Two of these tie a drone's left and right landing skids together, so that the legs don't spread on landing.

- At each end a split clamp grips a 19.05 mm round over 29 mm. The shoulders inside the two clamps are 445 mm apart.
- In a 3 g landing each foot takes 540 N, 80 mm outboard of its leg's root. The bar pulls 259 mm below that root.
- It lies 53 mm above the ground, in mud, stubble and crop chemicals.
- Keep it light: the aircraft has no mass to spare.
- 2,400 a year, replaceable in the field.

If the bar alone stops a leg spreading, it pulls 540 × 80 / 259 = 167 N. That is almost nothing for any metal bar of this diameter, so mass decides the section.

A solid 19.05 mm bar would weigh about 340 g. A tube with a 1.2 mm wall weighs 81 g and still has 67 mm² of metal, so the pull makes only 2.5 MPa.

The clamps hold by friction on a plain round. For that the bar needs no holes, flats or end fittings, and it can be sawn from stock 6061-T6 tube. At 444 mm it leaves 1 mm of play between the shoulders. Powder coat keeps mud and spray off the outside. It doesn't reach down the bore, and the clamps' splits let spray into the open ends. So each end needs a plastic plug after coating, bedded in sealant and flush, because the shoulders leave no room for a head.

CAD program (FreeCAD, mm):

```python
"""Crossbar."""

import FreeCAD as App
import Part
from FreeCAD import Vector

FOOT_D = 46
SKID_Y, SKID_Z = 245, FOOT_D / 2
HUMP = Vector(72, 233, 83)
RISE = Vector(152, SKID_Y, SKID_Z)
CROSSBAR_D, CROSSBAR_WALL, CROSSBAR_GAP = 19.05, 1.2, 17
TEE_AT = (HUMP + RISE) * 0.5
CROSSBAR_HALF = TEE_AT.y - CROSSBAR_GAP

start = Vector(0, -CROSSBAR_HALF, 0)
along = Vector(0, 1, 0)
outer = Part.makeCylinder(CROSSBAR_D / 2, 2 * CROSSBAR_HALF, start, along)
bore = Part.makeCylinder(CROSSBAR_D / 2 - CROSSBAR_WALL, 2 * CROSSBAR_HALF, start, along)
bar = outer.cut(bore)

result = bar
Part.show(result)
```
